Two of these per drone, 400 a year, carry a camera ball in its bearings. One design must serve both sides. Zero is the inner face of the bearing, plus is outward.

- Bearing: 8 mm bore, 3.5 mm wide. The stub turns with the inner ring and must not creep in it.
- Ball: its side face is at −2.4, with a recess 16.6 mm across and 1 mm deep. Two 1.7 mm tapping screws sit 6.2 mm either side of the axis.
- Right side: the servo's collar, 7.2 mm in diameter, reaches from inside the ball to −0.6 and needs centring. Its horn, 6 mm in diameter, passes outward through the stub.
- Left side: six 0.6 mm wires pass through, in a sleeve of 6.56 mm outside diameter.
- Load: 110 N across the axis at a hard landing.

A hollow journal with a thin wall and a close fit calls for turned metal. I take aluminium 6061-T6, because the part flies.

The seat is 8.005 mm, a light press in the bearing. A 6.6 mm bore passes the horn with 0.3 mm a side and takes the wire sleeve, leaving a 0.7 mm wall. From the back a 7.25 mm pilot, 2.9 mm deep, centres the servo's collar. The left stub has no use for it, but one design saves a second set-up.

Behind the bearing a 9 mm neck forms the shoulder and bridges the 2.4 mm to the ball. The landing acts 4.15 mm from the flange: 110 × 4.15 / 41 mm³ gives 11 MPa at the neck's root, far below the alloy's 276 MPa yield.

The flange, 16.4 × 1 mm, drops into the ball's recess and has two 1.9 mm screw holes. Bore, seat, shoulder and flange are cut in one chucking, so they run true.

The model, in CadQuery:

```python
"""Tilt stub. Hollow: the left one passes the leads, the right one centres the servo and passes its horn. z = 0 is the shoulder of the bearing"""

import cadquery as cq

EDGE = 0.3  # lead-in at the outer end of the seat
TAPPER_CLEAR = 1.9
BALL_W = 45.2
PIVOT_X = 25  # from the ball's middle to the bearing's inner face
BEARING_BORE = 8
BEARING_W = 3.5
STUB_BORE, STUB_D, STUB_FLANGE_D, STUB_FLANGE_T, STUB_SCREW_Y, STUB_PILOT = 6.6, 9, 16.4, 1, 6.2, (7.25, 2.9)
STUB_SEAT = BEARING_BORE + 0.005  # k5
STUB_NECK = PIVOT_X - BALL_W / 2

back, (pilot, deep) = -STUB_NECK - STUB_FLANGE_T, STUB_PILOT
stub = (
    cq.Workplane("XZ")
    .polyline([
        (pilot / 2, back), (STUB_FLANGE_D / 2, back), (STUB_FLANGE_D / 2, -STUB_NECK), (STUB_D / 2, -STUB_NECK), (STUB_D / 2, 0), (STUB_SEAT / 2, 0),
        (STUB_SEAT / 2, BEARING_W - EDGE), (STUB_SEAT / 2 - EDGE, BEARING_W), (STUB_BORE / 2, BEARING_W), (STUB_BORE / 2, back + deep + 0.2),
        (pilot / 2, back + deep),
    ])
    .close()
    .revolve(360, (0, 0, 0), (0, 1, 0))
    .faces("<Z").workplane(origin=(0, 0, 0))
    .pushPoints([(0, STUB_SCREW_Y), (0, -STUB_SCREW_Y)])
    .hole(TAPPER_CLEAR)
)

result = stub
```
